Connecting rod between an eccentric and a pump diaphragm, 12,000 a year.

- Large end: holds a 20 × 32 × 7 mm ball bearing, whose centre is the datum. The bearing is pressed in with retaining compound.
- Small end: a flat face 35.25 mm from the datum, under 0.25 mm of shims with a 6.2 mm bore. An M6 stud enters it, in the bearing's mid-plane. Measured from this face, the stud's full thread runs from 1.25 to 11.25 mm deep. It is tightened to 5 Nm.
- A second rod runs on the same eccentric, 7.5 mm alongside and pointing the other way. Its large end has the same outside size.
- The eccentric's throw is 2.5 mm, inside a 47 mm bore; the rod leaves through a 22 mm slot and rocks about 3° each way.
- Load: up to 180 N along the rod, rising and falling each turn, at up to 60 °C.

At 180 N the stress is small: the eye's two walls, 3.5 × 6.6 mm each, see about 4 MPa of direct tension. Neighbours and casting set the sizes instead. Twelve thousand a year justify a die, so the rod is cast in A380, with 3° of draft each way from its mid-plane. The eye is then bored, and the tip faced and tapped from it, which fixes the 35.25 mm. The bore is 0.012 mm smaller than the bearing, for a press fit. From 20 to 60 °C the aluminium grows about 0.012 mm more than the steel ring, which uses up that fit. The bore has no shoulder, so the retaining compound alone then holds the bearing, and can't be left out.

The eye is 39 mm across and sweeps 44 mm, clear of the 47 mm bore. At 6.6 mm it is a little narrower than its bearing and leaves 0.9 mm to the next rod. The 13 mm boss for the stud is wider than that gap allows, so it starts 20 mm from the centre, just outside the neighbour's eye.

A 6.2 mm relief, 2.3 mm deep, clears the run-out of the stud's thread. About 9 mm of thread engages, one and a half diameters, which suits aluminium.

The model, in CadQuery:

```python
"""Rod. The stud's axis lies in the plane of the bearing's balls."""

from math import radians, sqrt, tan
import cadquery as cq

CAST_DRAFT = 1.5
PITCH = {4: 0.7, 5: 0.8, 6: 1, 8: 1.25}
CASE_Z = 53
CLAMPED_T = 1
HEAD_T = 9.5
SUPPORT_T = 7
SHIM_BORE = 6.2
SHIM_T = 0.1
FINE_SHIM_T = 0.05
MID_Z = CASE_Z - HEAD_T - CLAMPED_T / 2
SHIMS_T = 2 * SHIM_T + FINE_SHIM_T
ROD_BEARING = (20, 23.8, 32, 7)
EYE_FIT = 0.012
EYE_D, EYE_W, STEM_W, BOSS_D, BOSS_FROM, ROD_THREAD, ROD_RELIEF = 39, 6.6, 11, 13, 20.5, 13, 2.3
ROD_L = MID_Z - CLAMPED_T / 2 - SUPPORT_T - SHIMS_T
STEM_FILLET = 2


def revolved(points):
    """An (r, y) outline, revolved about y."""
    return cq.Workplane("XY").polyline(points).close().revolve(360, (0, 0, 0), (0, 1, 0))


def drilled(d, depth):
    """The room of a blind hole in the rod's end, with its 140 degree point."""
    return revolved([
        (0, ROD_L),
        (d / 2, ROD_L),
        (d / 2, ROD_L - depth),
        (0, ROD_L - depth - d / 2 * tan(radians(20))),
    ])


def tapped(d, depth):
    """The room of a tapped hole in the rod's end, with its thread."""
    thread = cq.Workplane("XZ", origin=(0, ROD_L, 0)).circle(d / 2).extrude(depth)
    return drilled(d - PITCH[d], depth + 2 * PITCH[d]).union(thread)


# the fillets between eye and stem: their centres and where they meet the eye
eye_r = EYE_D / 2
stem_x = STEM_W / 2
fillet_x = stem_x + STEM_FILLET
fillet_y = sqrt((eye_r + STEM_FILLET) ** 2 - fillet_x**2)
meet_x = fillet_x * eye_r / (eye_r + STEM_FILLET)
meet_y = fillet_y * eye_r / (eye_r + STEM_FILLET)

eye = (
    cq.Workplane("XY")
    .moveTo(-stem_x, BOSS_FROM + 3)
    .lineTo(-stem_x, fillet_y)
    .tangentArcPoint((-meet_x, meet_y), relative=False)
    .threePointArc((0, -eye_r), (meet_x, meet_y))
    .tangentArcPoint((stem_x, fillet_y), relative=False)
    .lineTo(stem_x, BOSS_FROM + 3)
    .close()
    .extrude(EYE_W / 2, taper=2 * CAST_DRAFT)
    .mirror("XY", union=True)
)
bore = cq.Workplane("XY").circle((ROD_BEARING[2] - EYE_FIT) / 2).extrude(EYE_W, both=True)
boss = revolved([(0, BOSS_FROM - 0.5), (BOSS_D / 2, BOSS_FROM), (BOSS_D / 2, ROD_L), (0, ROD_L)])

result = (
    eye.cut(bore)
    .union(boss)
    .cut(tapped(6, ROD_THREAD))
    .cut(drilled(SHIM_BORE, ROD_RELIEF))  # clears the run-out of the stud's thread
)
```
